- In an aircraft's intake duct, a hinged vane swings out to deflect air. This part stops air from slipping between the duct's inner wall and the vane's shaft.
- Datum: the line on the wall where duct meets separator. x runs aft along the duct wall, z away from it, y up from the thrust line.
- The shaft is 12 mm across, upright, with its axis at x = 38.5, z = 15. It turns by 30° and must not be touched.
- The vane's 3 mm plate is screwed to the shaft's wall side and reaches ahead of it. With the vane in, the plate's front edge stands at x = 29 to 30, z = 9.7 to 12.6; as the vane swings out, this edge moves toward the wall. It must not be touched either.
- Inside the duct, the ceiling is at y = 110 at the datum and falls 19 mm over 620 mm forward. The floor is at −368 and rises 105 mm over the same length. Behind the datum both are level.
- Gaps up to 4 mm are acceptable.
- Ram air: 5 kPa. Rain, ice and grit strike it.
- 100 a year.

A single bent sheet does this: a flat foot on the wall and a blade that rises to the shaft. It is laser-cut from 2 mm aluminium 5052-H32, bent once and painted.

The foot is 26 mm wide and takes five 4 mm rivets, 105 mm apart. The blade leaves the wall 50 mm ahead of the datum, at 10.7°, and points 1° past the shaft's axis, on the side away from the wall. It is about 83 mm long and ends 1.2 mm short of the shaft, so the shaft turns freely and little air passes.

The sheet is about 472 mm high. Its lower edge stands 2.5 mm off the floor and is cut on the same slope, since a square end would foul the rising floor at the front. The top edge is level and clears the ceiling by 1 mm at the front and about 3 at the back.

At 5 kPa the blade bends as a cantilever: 0.005 × 83²/2 = 17 N mm per mm of height, or 26 MPa in 2 mm sheet. Its tip gives 0.005 × 83⁴/(8 × 70 000 × 0.667) = 0.6 mm toward the wall.

That is too much for a blade that points straight at the shaft's axis, at 9.7°. The vane's front edge would stand only 0.95 mm from it, on the wall's side, and a bend 0.5° short takes another 0.7 mm, so the two could touch and keep the vane from closing. Hence the bend of 10.7°. This leaves 2.4 mm to the vane, enough for a bend 1° out, and 1.2 mm to the shaft.

The part in CadQuery (millimetres):

```python
"""Vane ramp."""

from math import atan2, cos, degrees, hypot, radians, sin, tan
import cadquery as cq

DUCT_T = 2
RIVET_HOLE = 4.1
SEP_TOP = 112
SEP_FLOOR = -370
JOINT_GAP = 0.2
INLET_SECTION = (93, -265, 128, 66, 52, 62)
JOINT_SECTION = (SEP_TOP, SEP_FLOOR, 152, 72, 62, 75)
DUCT_YAW = 10.8
DUCT_L = 620
VANE_GAP = 2.5
RAMP_X, RAMP_FOOT, RAMP_GAP, RAMP_RIVETS = -50, 26, 1, range(-330, 91, 105)  # the ramp shuts the way between the wall and the front vane
RAMP_LEAN = 1  # degrees past the shaft's axis, to keep the blade clear of the vane's front edge
SHAFT_D = 12
SHAFT_X = 35  # the vane's shaft from the datum, along the separator's wall; SHAFT_Z is off that wall, which turns away from the duct's by DUCT_YAW
SHAFT_Z = 22


def along_duct(x, k):
    return JOINT_SECTION[k] + (JOINT_SECTION[k] - INLET_SECTION[k]) * (x + JOINT_GAP / 2) / (DUCT_L - JOINT_GAP / 2)


ramp_rivets = [(RAMP_X - RAMP_FOOT / 2, y) for y in RAMP_RIVETS]
yaw = radians(DUCT_YAW)
way_x = SHAFT_X * cos(yaw) + SHAFT_Z * sin(yaw) - RAMP_X
way_z = SHAFT_Z * cos(yaw) - SHAFT_X * sin(yaw)
RAMP_ANGLE, RAMP_L = degrees(atan2(way_z, way_x)) + RAMP_LEAN, hypot(way_x, way_z) - SHAFT_D / 2 - RAMP_GAP

low, high = SEP_FLOOR + DUCT_T + VANE_GAP, along_duct(RAMP_X - RAMP_FOOT, 0) - DUCT_T - RAMP_GAP
middle = (low + high) / 2
inner_x = RAMP_X - DUCT_T * tan(radians(RAMP_ANGLE / 2))

# bent sheet
ramp = (
    cq.Workplane("XZ", origin=(0, high, 0))
    .moveTo(RAMP_X - RAMP_FOOT, 0)
    .lineTo(RAMP_X, 0)
    .polarLine(RAMP_L, RAMP_ANGLE)
    .polarLine(DUCT_T, RAMP_ANGLE + 90)
    .lineTo(inner_x, DUCT_T)
    .lineTo(RAMP_X - RAMP_FOOT, DUCT_T)
    .close()
    .extrude(high - low)
    .edges(cq.selectors.NearestToPointSelector((RAMP_X, middle, 0)))
    .fillet(2 * DUCT_T)
    .edges(cq.selectors.NearestToPointSelector((inner_x, middle, DUCT_T)))
    .fillet(DUCT_T)
)

# it follows the duct's floor
trim_x = 2 * (RAMP_X - RAMP_FOOT)
trim_y = low - trim_x * (INLET_SECTION[1] - SEP_FLOOR) / DUCT_L
floor_trim = (
    cq.Workplane("XY")
    .polyline([(0, low), (trim_x, low), (trim_x, trim_y)])
    .close()
    .extrude(50, both=True)
)

rivet_holes = cq.Workplane("XY").pushPoints(ramp_rivets).circle(RIVET_HOLE / 2).extrude(8, both=True)

result = ramp.cut(floor_trim).cut(rivet_holes)
```
